- Shaft of a NEMA 23 stepper. Datum: the motor's mounting face, positive to the rear.
- Front end: 6.35 mm, standing out 20.6, with a flat; a coupling clamps it.
- Bearings 8 × 22 × 7 at 2.5 to 9.5 and at 60 to 67.
- Rotor: bore 8.5 H7, from 12.5 to 60. It goes on from the rear and must neither slip nor scrape the rear bearing's seat.
- Rear end at 71.5: a magnet, 6 × 2.5 mm, whose field a sensor reads. The shaft shouldn't draw that field away.
- 1.69 N m, up to 1,500 rpm, both directions.
- Dry, enclosed. 400 per year.

The magnet decides the material: stainless 303 is hardly magnetic, so the field reaches the sensor. The magnet sits flush in a 6.05 mm pocket.

The rotor's bore is larger than the rear bearing's seat of 8.009 mm and passes over it freely. It grips only on two lands of 8.53 mm, each 4 mm long, under its ends. Between them the shaft is 8 mm, so only the rear land drags for most of the press stroke, and the rotor is held at both ends. It stops at a 10 mm collar, whose other side is the front bearing's shoulder.

The 6.35 mm end is the weakest. The flat, 0.5 mm deep and 15 long, leaves a full circle of 5.35 mm, and 1.69 N m gives 56 MPa there, low for 303.

The shaft is turned from both ends, and all seats are ground in one holding, since the rotor's air gap depends on them.

CAD program (build123d, mm):

```python
"""Motor shaft. Its front tip lies on z = 0 and z runs to the rear, so the motor's mounting face is at z = 20.6.
The places named _X or _END are the whole actuator's, in which that face is at 109.5."""

import math
from build123d import *

TIGHT = 0.03
SMALL_SEAT = 0.009
LEAD = 0.3  # lead-in chamfer
MOTOR_X = 109.5
MOTOR_BEARING = (8, 22, 7)
MOTOR_SHAFT_D, MOTOR_SHAFT_L, FLAT_DEPTH, FLAT_L = 6.35, 20.6, 0.5, 15
STATOR_END = 171
ROTOR_X = 122
ROTOR_BORE, ROTOR_LAND = 8.5, 4  # the rotor passes over the rear bearing's seat and is pressed onto a land under each of its ends
BELL_SPIGOT_L = 1.5
MOTOR_FRONT_BEARING_X = 112
MOTOR_REAR_BEARING_X = STATOR_END - BELL_SPIGOT_L
SHAFT_COLLAR_D = 10
ENCODER_MAGNET, MOTOR_SHAFT_END = (6, 2.5), 181


def contour(start, rows, bore=False):
    """(radius, height over start) along a shaft or a bore, from rows of (diameter, where it ends[, chamfer of its open edges, or of each])."""
    way, points, z0 = -1 if bore else 1, [], 0
    for k, (d, end, *own) in enumerate(rows):
        z1, ends = end - start, []
        for other, size in zip((k - 1, k + 1), (own or [LEAD]) * 2):
            step = way * (d - rows[other][0]) / 2 if 0 <= other < len(rows) else math.inf
            ends.append(min(size, step / 2) if d and step > 0.25 else 0)
        points += [(d / 2 - way * ends[0], z0)] * bool(ends[0]) + [(d / 2, z0 + ends[0]), (d / 2, z1 - ends[1])] + [(d / 2 - way * ends[1], z1)] * bool(ends[1])
        z0 = z1
    return points


def half_section(outside, inside=None):
    with BuildSketch(Plane.XZ) as section:
        Polygon(*outside, *(inside or [(0, outside[0][1]), (0, outside[-1][1])])[::-1], align=None)
    return section.sketch


MOTOR_TIP_X = MOTOR_X - MOTOR_SHAFT_L
MOTOR_SHAFT = (contour(MOTOR_TIP_X, [(MOTOR_SHAFT_D, MOTOR_FRONT_BEARING_X - 0.5, 0.4), (MOTOR_BEARING[0] + SMALL_SEAT, MOTOR_FRONT_BEARING_X + MOTOR_BEARING[2]),
                                     (SHAFT_COLLAR_D, ROTOR_X, 0.2), (ROTOR_BORE + TIGHT, ROTOR_X + ROTOR_LAND), (MOTOR_BEARING[0], MOTOR_REAR_BEARING_X - ROTOR_LAND),
                                     (ROTOR_BORE + TIGHT, MOTOR_REAR_BEARING_X), (MOTOR_BEARING[0] + SMALL_SEAT, MOTOR_SHAFT_END)]),
               contour(MOTOR_TIP_X, [(0, MOTOR_SHAFT_END - ENCODER_MAGNET[1]), (ENCODER_MAGNET[0] + 0.05, MOTOR_SHAFT_END, 0)], bore=True))

with BuildPart() as shaft:
    revolve(half_section(*MOTOR_SHAFT), Axis.Z)
    with Locations((0, MOTOR_SHAFT_D / 2 - FLAT_DEPTH)):
        Box(MOTOR_SHAFT_D, 1, FLAT_L, align=(Align.CENTER, Align.MIN, Align.MIN), mode=Mode.SUBTRACT)

result = shaft.part
```
